Two of these carry the wrap-round rear door of a delivery robot. All positions are from the pivot, x forward and y left. The pivot is a 6.95 mm bush with friction washers 13 mm across on both faces. The door is held by M4 screws at (-34, -28) and (-34, -108). A 6 mm stop pin sits at (10.9, -21.4) and ends the swing at 100 degrees. A fixed body panel's edge stands 20.5 mm from the pivot, at (-18, 9.8) with the door shut, and the arm must swing round it. With the door against its stop, someone may push with 100 N at its far edge, 454 mm away in y; two arms share that. It works outdoors. 200 are made a year.

A straight arm would hit the panel's edge, so this one is a gooseneck. It curves round the pivot at a radius of 27 mm and is 10 mm wide, which puts its inside at 22 mm and clears the edge by 1.5 mm.

That neck is the weak spot. Each arm takes 50 N at up to 436 mm: 21.8 N m on a 6 x 10 mm section, about 220 MPa. The inside corners are rounded to 3 mm, and I estimate 350 MPa there. Common 5052 would yield at some 195 MPa; 7075-T6 holds to about 503. The stop pin takes 50 x 454 / 24 = about 950 N.

Being flat, the arm is laser-cut from 6 mm plate. Its holes are drilled in a jig, with the 7 mm pivot and the 5.98 mm hole for the pressed pin reamed. Hard anodising resists the friction washers; the reamed holes are masked to keep their size.

CAD program (CadQuery, mm):

```python
"""Hinge arm. A gooseneck that carries the door round the side panel's edge."""

import math
import cadquery as cq


def sin(angle):
    return math.sin(math.radians(angle))


def cos(angle):
    return math.cos(math.radians(angle))


def polar(radius, angle):
    return radius * cos(angle), radius * sin(angle)


CLEAR = {3: 3.4, 4: 4.5, 5: 5.5}  # ISO 273 clearance holes
PIVOT = (-206, 222)
ARM_T, ARM_W, ARM_R, ARM_KNEE, ARM_WRIST, ARM_HUB_D, ARM_PAD_W = 6, 10, 27, 283, 222, 13, 14
ARM_FILLET = 3  # in the gooseneck's inside corners
ARM_CORNERS = [(10.8, -27.9), (-20.1, -24.9), (-27, -29.8), (-33.6, -21), (-21.5, -13.3), (-0.6, -22), (-4.3, -5.9)]
ARM_BORE = 7
ARM_SCREWS = [(-240, 194), (-240, 114)]
STOP_R = 24
STOP_ANGLE = 297
STOP_HOLE = 5.98
STOP_AT = polar(STOP_R, STOP_ANGLE)

first, second = (cq.Vector(x - PIVOT[0], y - PIVOT[1]) for x, y in ARM_SCREWS)

middle = (ARM_WRIST + ARM_KNEE) / 2
inner, outer = ARM_R - ARM_W / 2, ARM_R + ARM_W / 2
knee_tip = cq.Vector(*polar(ARM_R, ARM_KNEE)) + cq.Vector(*polar(ARM_W / 2, ARM_KNEE + 90))
wrist_tip = cq.Vector(*polar(ARM_R, ARM_WRIST)) + cq.Vector(*polar(ARM_W / 2, ARM_WRIST - 90))
arm = (
    cq.Workplane("XY")
    .moveTo(*polar(inner, ARM_WRIST))
    .threePointArc(polar(inner, middle), polar(inner, ARM_KNEE))
    .threePointArc((knee_tip.x, knee_tip.y), polar(outer, ARM_KNEE))
    .threePointArc(polar(outer, middle), polar(outer, ARM_WRIST))
    .threePointArc((wrist_tip.x, wrist_tip.y), polar(inner, ARM_WRIST))
    .close()
    .extrude(ARM_T)
)
for a, b, width in (
    (cq.Vector(0, 0), cq.Vector(*STOP_AT), ARM_HUB_D),
    (cq.Vector(0, 0), cq.Vector(*polar(ARM_R - 1, ARM_KNEE)), ARM_W + 1),
    (cq.Vector(*polar(ARM_R + 1, ARM_WRIST)), first, ARM_W + 1),
    (first, second, ARM_PAD_W),
):
    along = b - a
    angle = math.degrees(math.atan2(along.y, along.x))
    arm = arm.union(
        cq.Workplane("XY")
        .center((a.x + b.x) / 2, (a.y + b.y) / 2)
        .slot2D(along.Length + width, width, angle)
        .extrude(ARM_T)
    )


def is_inside_corner(edge):
    at = edge.Center()
    return any(math.hypot(at.x - x, at.y - y) < 0.5 for x, y in ARM_CORNERS)


arm = (
    arm.edges("|Z")
    .filter(is_inside_corner)
    .fillet(ARM_FILLET)
    .faces(">Z")
    .workplane(origin=(0, 0, ARM_T))
    .hole(ARM_BORE)
    .pushPoints([STOP_AT])
    .hole(STOP_HOLE)
    .pushPoints([(first.x, first.y), (second.x, second.y)])
    .hole(CLEAR[4])
)

result = arm
```
